The tailplane of a drone is a box between two fins, closed by an upper and a lower skin. This is the upper one.

Datum: x forward from the tailplane's trailing edge, y from the centre, z from the chord plane, where the skins meet at the nose.
- Fins stand at y ±325. The outer surface must run flush into theirs: chord 142 mm, z 5.4 at x 36.5, 9.2 at x 97, 6.9 at x 130, round nose.
- Inside it is glued to the fins' spigots (20 mm long), a middle rib and two webs at x 38 to 41. All are made for a wall of 1.3 mm.
- Elevators need everything behind x 36.5.
- Air load up to 30 N over the whole tailplane.
- Sun, rain, stone chips. Mass at the tail must be balanced in the nose, so keep it low.
- 50 a year.

The load is small: 30 N over 0.65 x 0.142 m is about 330 Pa. What counts is a smooth, light, weatherproof surface. A 1.3 mm sheet fits the inner parts and weighs roughly 100 g.

ASA keeps its toughness in sunlight and forms easily. I vacuum-form it in a hollow tool, so the face that touches the tool is the outside: it meets the fins truly, and any scatter in thickness goes to the glue side.

The skin is only the upper half of the section, open below, so it drops out of the tool without undercuts. One cheap tool serves 50 a year; laying up a laminate would cost hours for each piece.

After forming, a router trims it to 649.7 mm, which leaves 0.15 mm at each fin, and straight along x 36.5 for the elevators. At the nose it stops 0.09 mm short of the chord plane so that the two skins close without forcing.

It has no openings, so rain has no way in from above.

The part in FreeCAD (millimetres):

```python
"""Tail upper skin."""

import math
import FreeCAD as App
import Part
from FreeCAD import Vector

SKIN = 1.3
BOND = 0.15  # glue line
SEAM = 0.09  # each skin stops this short of the parting plane
TAIL_FOIL = (0.155, 0.12, 0.155, 0.12)
TAIL_HALF = 325
TAILPLANE = (-1422, 142)
ELEVATOR_CUT = 36.5


def block(x0, x1, y0, y1, z0, z1):
    """A box between limits."""
    return Part.makeBox(x1 - x0, y1 - y0, z1 - z0, Vector(x0, y0, z0))


def foil_point(foil, chord, bulk, u, side, depth):
    """x, z at u (0 nose, 1 tail) on the upper (1) or lower (-1) face, at a depth under it; bulk is the chord that sets the thickness."""
    nose, tail = foil[:2] if side > 0 else foil[2:]

    def inside(u):
        s = u * u
        return chord - SKIN - (chord - 2 * SKIN) * s, bulk * u * (1 - s) * (nose * (1 - s) + tail * s) + 0.2 * s
    (x, z), (xa, za), (xb, zb) = inside(u), inside(u - 1e-4), inside(u + 1e-4)
    out = (SKIN - depth) / math.hypot(xb - xa, zb - za)
    return x + out * (zb - za), side * (z + out * (xa - xb))


def foil_edge(foil, chord, bulk, y, side, depth, seam=0):
    steps = [(k / 16) ** 1.5 for k in range(17)]
    points = [Vector(x, y, z) for x, z in (foil_point(foil, chord, bulk, t, side, depth) for t in steps)]
    points[0] = points[0] + Vector(0, 0, side * seam)
    curve = Part.BSplineCurve()
    curve.interpolate(Points=points, Parameters=steps)
    return curve


def skin_section(foil, chord, bulk, y, side):
    outer, inner = (foil_edge(foil, chord, bulk, y, side, depth, seam=SEAM) for depth in (0, SKIN))
    return Part.Wire([
        outer.toShape(),
        Part.makeLine(outer.EndPoint, inner.EndPoint),
        inner.toShape(),
        Part.makeLine(inner.StartPoint, outer.StartPoint),
    ])


def tail_foil(y=0):
    return TAIL_FOIL, TAILPLANE[1], TAILPLANE[1]


def skin(foil_at, stations, side):
    return Part.makeLoft([skin_section(*foil_at(y), y, side) for y in stations], True, True)


upper = skin(tail_foil, (BOND - TAIL_HALF, TAIL_HALF - BOND), 1)
upper = upper.cut(block(-10, ELEVATOR_CUT, -400, 400, -30, 30))

result = upper
Part.show(result)
```
